We need the first gear of the train, fixed on a small motor. Let z=0 be the motor's face, on the shaft axis.

The shaft is 1.5 mm across, ends at z=3.6, and has a flat 0.6 mm off axis from z=1.2 to the end. The motor's nose, 5 mm across, stands up to z=1.0. The mating brass wheel has 50 teeth, module 0.3, 20°, shift -0.4, at 9 mm centres, from z=2.3 to 3.5. Ratio is 5:1. The whole thing turns inside a round pocket 4.97 mm across with a roof at z=4.0. The motor stalls at 10 mN m and runs at 22,500 rpm, reversing all the time. The shaft can be backed from the rear during fitting. Greased. Yearly need: 20,000.

Ten teeth give 5:1. The force is only 10 / 1.5 = 6.7 N, so brass is strong enough, and it cuts quickly and cleanly at module 0.3. The piece is turned, broached and hobbed on its own bore, which keeps the teeth true to the shaft at 22,500 rpm.

A shift of +0.4 leaves the roots almost free of undercut and fits the wheel's -0.4. It makes the pinion 3.84 mm over the tips, with more than 0.5 mm to the pocket, and 2.49 at the roots, which leaves 0.5 mm of brass round the shaft.

The bore has a flat that takes the constant reversals, and its round part is 1.48 mm, 0.02 tight, to keep the pinion from creeping off. At 2.4 mm long it uses the whole flat, from 0.2 mm above the motor's nose to the shaft's end, and overlaps the wheel at both faces. Both ends have 0.15 mm chamfers.

The model, in build123d:

```python
"""Motor pinion. Here z=0 is its lower end, which sits 1.2 mm above the motor's face."""

from collections import namedtuple
from math import acos, cos, degrees, pi, radians, sin, tan
from build123d import *

BACKLASH = 0.01
Gear = namedtuple("Gear", "module teeth shift backlash", defaults=[BACKLASH])
PRESSURE_ANGLE = 20
MOTOR_PINION = Gear(0.3, 10, 0.4)
MOTOR_PINION_L = 2.4
THRUST_D = 3.0
PIN_D = 2.0
PIN_PLAY = 0.02
EDGE = 0.15  # lead-in on small turned parts
MOTOR_SHAFT_D = 1.5
MOTOR_FLAT, SHAFT_PRESS = 0.6, 0.02  # the flat drives the pinion, and the press keeps it on the shaft


def level(z):
    return Plane.XY.offset(z)


def tip_d(gear):
    return gear.module * (gear.teeth + 2 + 2 * gear.shift)


def root_d(gear):
    return gear.module * (gear.teeth - 2.5 + 2 * gear.shift)


def half_tooth(gear, d, backlash):
    """Half the angle that an involute tooth takes up on the diameter d."""
    pitch_d, angle = gear.module * gear.teeth, radians(PRESSURE_ANGLE)
    thickness = gear.module * (pi / 2 + 2 * gear.shift * tan(angle)) - backlash
    roll = acos(min(1, pitch_d * cos(angle) / d))
    return degrees(thickness / pitch_d + tan(angle) - angle - tan(roll) + roll)


def polar(d, angle):
    return (d / 2 * cos(radians(angle)), d / 2 * sin(radians(angle)))


def teeth(gear):
    """The outline of a spur gear, with a tooth on +x."""
    outside, inside, step = tip_d(gear), root_d(gear), 360 / gear.teeth
    flank = [(d, half_tooth(gear, d, gear.backlash)) for d in (inside, (inside + outside) / 2, outside)]
    with BuildSketch() as outline:
        with BuildLine():
            for at in (k * step for k in range(gear.teeth)):
                rise, fall = ([polar(d, at + side * half) for d, half in flank] for side in (-1, 1))
                ThreePointArc(*rise)
                ThreePointArc(rise[-1], polar(outside, at), fall[-1])
                ThreePointArc(*fall[::-1])
                ThreePointArc(fall[0], polar(inside, at + step / 2), polar(inside, at + step - flank[0][1]))
        make_face()
    return outline.sketch


def flatted(z, d, flat):
    """A round with one flat, which faces +y at that distance from the axis."""
    with BuildSketch(level(z)) as section:
        Circle(d / 2)
        with Locations((0, flat)):
            Rectangle(d, d, align=(Align.CENTER, Align.MIN), mode=Mode.SUBTRACT)
    return section.sketch


def pinion_blank(gear, length, stub_d=None, stub_l=0.0, thrust=0.0):
    """The turned outside of a pinion as (diameter, z) from the bottom up. Its teeth are turned down to stub_d at the bottom, or at the top if it has a thrust collar."""
    tip = tip_d(gear)
    if thrust:
        foot = [(THRUST_D, 0), (THRUST_D, thrust), (tip - 2 * EDGE, thrust), (tip, thrust + EDGE)]
        return foot + [(tip, length - stub_l), (stub_d, length - stub_l), (stub_d, length - EDGE), (stub_d - 2 * EDGE, length)]
    foot = [(stub_d - 2 * EDGE, 0), (stub_d, EDGE), (stub_d, stub_l), (tip, stub_l)] if stub_d else [(tip - 2 * EDGE, 0), (tip, EDGE)]
    return foot + [(tip, length - EDGE), (tip - 2 * EDGE, length)]


MOTOR_PINION_BLANK = pinion_blank(MOTOR_PINION, MOTOR_PINION_L)
gear = MOTOR_PINION
blank = MOTOR_PINION_BLANK
bore = flatted(0, MOTOR_SHAFT_D - SHAFT_PRESS, MOTOR_FLAT)

length = blank[-1][1]
with BuildPart() as pinion:
    extrude(teeth(gear), length)
    with BuildSketch(Plane.XZ):
        Polygon((0, 0), *[(d / 2, z) for d, z in blank], (0, length), align=None)
    revolve(axis=Axis.Z, mode=Mode.INTERSECT)
    if bore:
        extrude(bore, length, mode=Mode.SUBTRACT)
    else:
        Hole((PIN_D + PIN_PLAY) / 2)

result = pinion.part
```
